Inside a small wheel gearbox, one double gear takes the drive from the motor's pinion and hands it on. Heights are from the case floor. The nylon motor pinion has 12 teeth of module 0.5, shifted +0.3, from 0.8 to 5.8 high, 15 mm from this gear's axis. The nylon wheel it must drive has 46 teeth of module 0.7, shifted −0.3, from 6.4 to 11 high and 20.3 away; the step between them must be 3.83. The gear spins at 1,150 rpm on a fixed 2.5 mm steel pin, between a thrust pad 5.5 across and 0.7 high and a cover at 12. Peak torque is 0.05 N m, in grease. 200,000 a year, two per robot.

Both neighbours are nylon, so this one is acetal: unlike plastics wear each other less. At this number it is moulded in one piece.

The 15 mm distance gives 48 teeth on the large wheel, 4.5 wide. The 3.83 step gives 12 on the small one, 5.8 wide, which overlaps its mate at both ends. Twelve teeth would be undercut, so they are shifted out by 0.3 and the wheel's are shifted in.

At peak the small teeth carry 0.05/0.0042 = 12 N. Over 4.6 mm of shared width, with a form factor of 0.3, that is 12/(0.7 × 4.6 × 0.3) = 12 MPa, which acetal bears easily.

The large wheel is recessed to a 2.2 mm web, so it cools evenly and stays round. The bore is 2.62. The gear is 11 long, which leaves 0.3 of end play. The gate sits on the 8.6 mm hub outside the thrust pad, where its stub touches nothing.

CAD program (build123d, mm):

```python
"""First gear. z = 0 is 2 mm below the case floor."""

from math import acos, cos, degrees, pi, radians, sin, tan
from build123d import *

SIDES = (1, -1)  # left, right
DRAFT = 1
SHIFT = 0.3
WHEEL_STAGES = [(0.5, 12, 48), (0.7, 12, 46), (0.8, 13, 48)]
WHEEL_PIN_D = 2.5
GEAR_FOOT = 2.8


def polar(r, angle, centre=(0, 0)):
    return centre[0] + r * cos(radians(angle)), centre[1] + r * sin(radians(angle))


def discs(d, *centres):
    with BuildSketch() as sketch, Locations(*(centres or [(0, 0)])):
        Circle(d / 2)
    return sketch.sketch


def prism(sketch, start, end, draft=DRAFT, along="z", radius=0):
    """The sketch, true at start and drafted toward end, where its edge has the radius. It is drawn in (x, y), (x, z) or (y, z)."""
    plane, sign = {"x": (Plane.YZ, 1), "y": (Plane.XZ, -1), "z": (Plane.XY, 1)}[along]
    with BuildPart() as block:
        extrude(sketch, abs(end - start), dir=(0, 0, 1), taper=draft, clean=False)
        if radius:
            fillet(block.edges().group_by(Axis.Z)[-1], radius)
    solid = block.part if sign * (end - start) > 0 else block.part.mirror(Plane.XY)
    return plane.offset(sign * start).location * solid


def pad(sketch, start, end, draft=DRAFT, along="z", radius=0):
    add(prism(sketch, start, end, draft, along, radius))


def pocket(sketch, start, end, draft=DRAFT, along="z", radius=0):
    add(prism(sketch, start, end, draft, along, radius), mode=Mode.SUBTRACT)


def holes(d, centres, start, end, along="z"):
    pocket(discs(d, *centres), start, end, 0, along)


def teeth(module, count, shift):
    """Involute spur teeth, 20 degrees, thinned for backlash; the first points along +x."""
    pressure = radians(20)
    pitch = module * count / 2
    base, root, tip = pitch * cos(pressure), pitch + module * (shift - 1.25), pitch + module * (shift + (0.9 if shift > 0 else 1))
    involute = lambda a: tan(a) - a
    half = lambda r: degrees((pi / 2 + 2 * shift * tan(pressure) - 0.09) / count + involute(pressure) - involute(acos(min(base / r, 1))))
    low, step = max(base, root), 360 / count
    flank = (low, low + 0.45 * (tip - low), tip)
    edges = []
    for at in (k * step for k in range(count)):
        for s in SIDES:
            edges.append(Edge.make_three_point_arc(*[polar(r, at + s * half(r)) for r in flank]))
            if root < low:
                edges.append(Edge.make_line(polar(root, at + s * half(low)), polar(low, at + s * half(low))))
        edges.append(Edge.make_line(polar(tip, at - half(tip)), polar(tip, at + half(tip))))
        edges.append(Edge.make_line(polar(root, at + half(low)), polar(root, at + step - half(low))))
    with BuildSketch() as sketch:
        make_face(edges)
    return sketch.sketch


def pinion_teeth(stage):
    return teeth(stage[0], stage[1], SHIFT)


def wheel_teeth(stage):
    return teeth(stage[0], stage[2], -SHIFT)


def dish(stage, hub_d, face, floor):
    """Thins a gear wheel to a web between hub and rim."""
    pocket(discs(stage[0] * (stage[2] - 3) - 3.2) - discs(hub_d), face, floor, 0)


with BuildPart() as gear:
    pad(wheel_teeth(WHEEL_STAGES[0]), 3, 7.5, 0)
    dish(WHEEL_STAGES[0], 8.6, 3, 5.3)
    pad(discs(8.6), 3, GEAR_FOOT, 0)
    pad(pinion_teeth(WHEEL_STAGES[1]), 7.5, 13.3, 0)
    pad(discs(5), 13.3, 13.8, 0)
    holes(WHEEL_PIN_D + 0.12, [(0, 0)], 2, 14)

result = gear.part
```
